We need 1,000 upper terminals a year for a variable vacuum capacitor. The plate closes the vacuum round two concentric bellows and carries the tuning drive. Sizes are in mm, depths from its upper face.

- Collar below: copper tube, 60 outside, 58 inside, upper end at depth 12.5.
- Outer bellows: cuff 50.12 across, end at 9.1. It carries the current, with vacuum on both sides.
- Inner bellows: cuff 32 across, end at 6.8, air inside.
- Collar and inner bellows must seal. Cuffs are 1.5 high.
- Bearing support: flange on the upper face, three M3 screws on a 38 circle, one in line with an M5. Its neck, 28 across and 6 deep, must shift 0.2 to centre on the electrode.
- Terminal hardware: four M5 screws on a 55 circle, entering 4.4, at 0.8 N m.
- Loads: 180 N down and heat from the support, 130 A rms at 13.56 MHz.

Three brazed joints must share one axis, so all their seats are turned. Oxygen-free copper suits the vacuum furnace and carries current and heat.

A 57.95 mm spigot enters the collar by 3 mm. The bellows sit in stepped bores of 50.2 and 32.08 mm. Each seat is 2.3 mm deep: a 0.8 mm lead-in, so that the cuffs find their way during stacking, then 1.5 mm of straight wall. Below them a 53 mm recess keeps clear of the outer bellows' folds.

The centre bore is 28.5 mm. That gives the support's neck 0.25 mm a side to find the electrode's axis, and still leaves a land about 1.8 mm wide for the inner bellows' end.

M5 threads on a 55 mm circle reach out to radius 30, where a 60 mm plate would end. The upper 9.5 mm therefore widens to 65. All tapped holes are blind and stay at least 1.4 mm from the bores below.

The model, in build123d:

```python
"""Top plate. z runs up from the spigot's lower end; the upper face, from which depths are given, is at z = 15.5."""

from build123d import *

PITCH = {3: 0.5, 4: 0.7, 5: 0.8, 6: 1, 8: 1}  # by thread size; M8 is fine
EDGE = 0.3  # broken edges
PLAY, COATED_PLAY = 0.05, 0.08  # on a diameter, in braze seats and running fits
BODY_D, BODY_H = 65, 115
CERAMIC_Z = 21
CERAMIC_H = 65
REGISTER_H = 1
COLLAR_D, COLLAR_H = 60, 17.5
COLLAR_BORE = 58
LAP = 3
UPPER_FOOT_Z = CERAMIC_Z + CERAMIC_H - REGISTER_H
FIXED_T, TOP_RECESS = 9, 53
TOP_SEAM, TOP_RIM, TOP_ROUND = UPPER_FOOT_Z + COLLAR_H, 9.5, 0.6
TOP_Z = TOP_SEAM - LAP
TOP_H = BODY_H - TOP_Z
TOP_BORE = 28.5  # lets the bearing support be set on the electrode's axis after brazing
TOP_CIRCLE = 55
TAPPED = {3: (6.3, 7.1), 4: (7.2, 8.6), 5: (6.4, 7.7), 6: (10.5, 12.2)}  # depths of tap and drill
STRIP_H = 14
END_GAP = 2.2
STRIP_SUNK = 0.3
OVERLAP = STRIP_H - STRIP_SUNK - END_GAP
MOVING_Z = FIXED_T + OVERLAP + 2 * END_GAP
MOVING_T = 2
CUFF = 1.5
CUFF_LEAD_IN = 0.8
SEAT = CUFF + CUFF_LEAD_IN
SEAL_BELLOWS, CURRENT_BELLOWS, BELLOWS_L = (22, 32), (35, 50), 79  # inside, outside
SEAL_SEAT_D, CURRENT_SEAT_D = SEAL_BELLOWS[1] + COATED_PLAY, CURRENT_BELLOWS[1] + 0.2  # the copper cladding takes 0.12 of that
BELLOWS_Z = MOVING_Z + MOVING_T
FLANGE_CIRCLE = 38
UP = (Align.CENTER, Align.CENTER, Align.MIN)
DOWN = (Align.CENTER, Align.CENTER, Align.MAX)


def rounds(*steps, mode=Mode.ADD):
    """Cylinders on the axis of the piece in hand, each (diameter, from z, to z)."""
    for d, low, high in steps:
        with Locations((0, 0, low)):
            Cylinder(d / 2, high - low, align=UP, mode=mode)


def bores(*steps):
    rounds(*steps, mode=Mode.SUBTRACT)


def rims(piece, *circles):
    """The circular edges of a piece, each (diameter, z)."""
    return [e for e in piece.edges().filter_by(GeomType.CIRCLE) for d, z in circles
            if abs(e.radius - d / 2) + abs(e.arc_center.Z - z) < 0.001]


def tapped(size, depths=None):
    """A blind tapped hole, down from each place in hand."""
    thread, drill = depths or TAPPED[size]
    Cylinder(size / 2, thread, align=DOWN, mode=Mode.SUBTRACT)
    Cylinder((size - PITCH[size]) / 2, drill, align=DOWN, mode=Mode.SUBTRACT)


TOP_HOLES = PolarLocations(TOP_CIRCLE / 2, 4).locations
FLANGE_HOLES = PolarLocations(FLANGE_CIRCLE / 2, 3, 90).locations

slope, mouth = (BODY_D - COLLAR_D) / 2, BELLOWS_Z + BELLOWS_L - SEAT - TOP_Z
with BuildPart() as plate:
    rounds((COLLAR_BORE - PLAY, 0, LAP), (COLLAR_D, LAP, TOP_H), (BODY_D, TOP_H - TOP_RIM, TOP_H))
    with Locations((0, 0, TOP_H - TOP_RIM)):
        Cone(COLLAR_D / 2, BODY_D / 2, slope, align=DOWN)
    bores((TOP_RECESS, 0, mouth), (CURRENT_SEAT_D, 0, mouth + SEAT), (SEAL_SEAT_D, 0, mouth + 2 * SEAT), (TOP_BORE, 0, TOP_H))
    chamfer(rims(plate, (COLLAR_BORE - PLAY, 0), (TOP_RECESS, 0), (TOP_BORE, TOP_H)), EDGE)
    chamfer(rims(plate, (CURRENT_SEAT_D, mouth), (SEAL_SEAT_D, mouth + SEAT)), CUFF_LEAD_IN)
    fillet(rims(plate, (BODY_D, TOP_H)), TOP_ROUND)
    with Locations((0, 0, TOP_H)):
        with Locations(TOP_HOLES):
            tapped(5)
        with Locations(FLANGE_HOLES):
            tapped(3)

result = plate.part
```
